Job: house the compression springs that balance a robot's arm, and swing with them between two posts. Datum: the swing axis (y) crossing the drum's axis (z), mm.

- Springs: Ø258 outside, 680 long when free, 25.6 N/mm in all; in the closed drum they are never longer than about 494. A Ø258 seat on the pull rod comes back to z −217, its nut and rod end to z −232.
- A screwed head closes the mouth at z 272 and takes the whole spring force, 12.3 kN; spigot Ø273.9 × 6, twelve M8 screws on Ø289.
- Swing bearings: needle bearings 40 × 50 × 20, one each side, at y ±141 to ±161. Thrust washers stand at y ±162.4, the posts at ±167.
- The rod's nut, 36 across flats, must be reachable from behind once the drum is closed.
- Swing ±24°, indoors with dust.
- 400 drums a year.

The drum is a pot with two trunnion bosses, which suits a sand casting made lying round one core. Ductile iron is chosen for the bosses and threads; the wall itself hardly works. It is 17.5 mm thick, and 12.3 kN over its 15,800 mm² is under 1 MPa. What sets that thickness is the ring of M8 threads at the mouth: beside the head's Ø274 seat only about 4 mm of metal stays on each side of a thread.

The Ø270 bore gives the springs 6 mm all round. The bosses end at y ±162, which leaves 0.4 mm to each washer, and their bores press the needle bearings in. The floor is about 18 mm thick. A Ø64 hole in it lets a socket reach the nut, and three M6 threads round it hold a cover. A low band runs round the drum at the trunnions.

A closed drum can hurt whoever opens it. Even off the arm, with the seat down on the floor, the springs are 186 mm short of their free length and push the head with 4.8 kN; the M8 screws would let go long before that is spent. The nut holds up to 12.3 kN, and may be undone only with the springs at their longest, when the seat stands about 7 mm off the floor and the floor catches it. A bare drum would tell of neither, so each carries two printed polyester labels of 100 × 50, stuck on the painted wall before the springs go in, where they face up on the robot: at the mouth, "Springs under load: open only in a press"; at the back, "Undo nut only with arm upright and locked".

The part in build123d (millimetres):

```python
"""Balancer drum."""

import math
from collections import namedtuple
from functools import cache
from build123d import *

Eye = namedtuple("Eye", "u v r")  # a circle that an outline wraps
Bore = namedtuple("Bore", "kind at way d depth pitch")  # a machined hole, from its mouth along way


def polar(length, angle, about=(0, 0)):
    return about[0] + length * math.cos(math.radians(angle)), about[1] + length * math.sin(math.radians(angle))


def ring(d, count, start=0, about=(0, 0)):
    return [polar(d / 2, start + 360 * k / count, about) for k in range(count)]


DRAFT = 1.2
LEAD_IN = 0.8
PITCH = {3: 0.5, 4: 0.7, 5: 0.8, 6: 1, 8: 1.25, 10: 1.5, 12: 1.75, 16: 2, 20: 2.5, 24: 3}
INTERFERENCE = 0.03  # of an outer ring in its seat, N7
DRUM = (305, 270, -250, 272)  # outside, inside, back, mouth
DRUM_BOSS = 162
DRUM_SCREWS = ring(289, 12, 15)
DRUM_COVER_SCREWS = ring(100, 3)


def point(axis, level, u=0, v=0):
    return Vector({"X": (level, u, v), "Y": (u, level, v), "Z": (u, v, level)}[axis])


def across(axis, level):
    plane = {"X": Plane.YZ, "Y": Plane.XZ, "Z": Plane.XY}[axis]
    return Plane(point(axis, level), plane.x_dir, plane.z_dir)


def on(face, level, spots=((0, 0),), about=(0, 0), frame=Pos()):
    """Places on a face, each with its z pointing out of the metal."""
    axis, out = face[1], point(face[1], int(face[0] + "1"))
    return [frame * Plane(point(axis, level, u + about[0], v + about[1]), across(axis, 0).x_dir, out).location for u, v in spots]


def bores(kind, places, d, depth, pitch=None):
    """kind: drill, tap through, ream through; tap, ream and passage (blind); sink (flat floor); seat (bored to size, with a lead-in)."""
    return [Bore(kind, p.position, -p.z_axis.direction, d, depth, pitch or PITCH.get(d)) for p in places]


def pilot(hole):
    """Diameter and depth of the drill that goes before a tap or reamer."""
    if hole.kind.startswith("tap"):
        d = hole.d - hole.pitch
        return (round(d + 0.01, 1) if d < 13 else round(2 * d) / 2), hole.depth + 3 * hole.pitch
    return (round(hole.d - 0.2, 1) if hole.d < 13 else round(hole.d) - 0.5), hole.depth + ("through" in hole.kind)


def machine(holes):
    """Cuts the holes out of the piece that is being built."""
    tools = []
    for hole in holes:
        r = hole.d / 2
        shape = [(0, 0), (r, 0), (r, hole.depth), (0, hole.depth)]
        if hole.kind in ("tap", "ream"):
            d, depth = pilot(hole)
            shape[3:] = [(d / 2, hole.depth), (d / 2, depth), (0, depth + 0.3 * d)]
        if hole.kind == "passage":
            shape[3] = (0, hole.depth + 0.3 * hole.d)
        if hole.kind == "seat":
            shape[1:2] = [(r + LEAD_IN, 0), (r, LEAD_IN)]
        half = Face(Wire.make_polygon([(x, 0, z) for x, z in shape]))
        tools.append(Plane(hole.at, z_dir=hole.way) * Solid.revolve(half, 360, Axis.Z))
    add(tools, mode=Mode.SUBTRACT)


def outline(corners, inset=0):
    """A face round corners (u, v, radius) and Eyes, drawn in by inset."""
    pairs = lambda row: zip(row, [*row[1:], row[0]])
    if sum(a[0] * b[1] - a[1] * b[0] for a, b in pairs(corners)) < -1e-6:
        corners = corners[::-1]
    wrapped = lambda c: c.r if isinstance(c, Eye) else 0
    normals = [math.degrees(math.atan2(b[1] - a[1], b[0] - a[0]) - math.acos((wrapped(a) - wrapped(b)) / math.dist(a[:2], b[:2]))) for a, b in pairs(corners)]
    arcs = []
    for k, corner in enumerate(corners):
        start, turn, centre, r = normals[k - 1], (normals[k] - normals[k - 1]) % 360, corner[:2], corner[2]
        if not isinstance(corner, Eye):
            turn, r = (turn, r) if turn < 180 else (turn - 360, -r)
            centre = polar(-(r or inset) / math.cos(math.radians(turn / 2)), start + turn / 2, centre)
        arcs.append([polar(r - inset if r else 0, start + part * turn, centre) for part in (0, 0.5, 1)])
    edges = []
    for arc, after in pairs(arcs):
        edges += [Edge.make_three_point_arc(*arc)] if arc[0] != arc[2] else []
        edges.append(Edge.make_line(arc[2], after[0]))
    return Face(Wire(edges))


def lofted(axis, sections, edge=0, ruled=True):
    """A body through (level, face) sections; edge rounds the rims of its two ends, or of each as a pair."""
    with BuildPart() as body:
        loft([across(axis, level) * face for level, face in sections], ruled=ruled)
        for (level, _), r in zip((sections[0], sections[-1]), edge if isinstance(edge, tuple) else (edge, edge)):
            if r:
                fillet([e for e in body.edges() if all(abs((e @ t).dot(point(axis, 1)) - level) < 1e-3 for t in (0, 0.5, 1))], r)
    return body.part


def boss(axis, spot, r, start, end, edge=0, parting=None):
    """A round slab."""
    widest = start if parting is None else min(max(parting, start), end)
    slope = 0 if parting is None else math.tan(math.radians(DRAFT))
    return lofted(axis, [(level, Pos(*spot) * Face(Wire.make_circle(r - abs(level - widest) * slope))) for level in sorted({start, widest, end})], edge)


def spun(corners):
    """(radius, z, rounding) corners, revolved about z."""
    with BuildPart() as body:
        revolve(Plane.XZ * outline(corners), Axis.Z)
    return body.part


def cut(*bodies):
    for body in bodies:
        add(body, mode=Mode.SUBTRACT)


DRUM_FACES = on("-Y", -DRUM_BOSS) + on("+Y", DRUM_BOSS)
DRUM_HOLES = [*bores("seat", on("+Z", DRUM[3]), 274, 8), *bores("tap", on("+Z", DRUM[3], DRUM_SCREWS), 8, 18), *bores("seat", DRUM_FACES, 50 - INTERFERENCE, 21),
              *bores("tap through", on("-Z", DRUM[2], DRUM_COVER_SCREWS), 6, 18)]


@cache
def balancer_drum_casting():
    outside, inside, back, mouth = DRUM
    with BuildPart() as drum:
        add(spun([(0, back, 0), (70, back, 0), (outside / 2, back + 10, 18), (outside / 2, mouth, 0), (0, mouth, 0)]))
        add(spun([(0, -11, 0), (outside / 2 + 6, -8, 4), (outside / 2 + 6, 8, 4), (0, 11, 0)]))  # band
        add(boss("Y", (0, 0), 50, -DRUM_BOSS, DRUM_BOSS, parting=0))
        cut(spun([(0, back, 0), (32, back, 0), (32, back + 18, 0), (70, back + 18, 0), (inside / 2, back + 26, 10), (inside / 2, mouth, 0), (0, mouth, 0)]))
    return drum.part


with BuildPart() as drum:
    add(balancer_drum_casting())
    machine(DRUM_HOLES)

# Warning labels, 100 round the wall and 50 along it, go on the paint of the -x side, which faces up on the robot, with their middles at z 240 and -195
result = drum.part
```
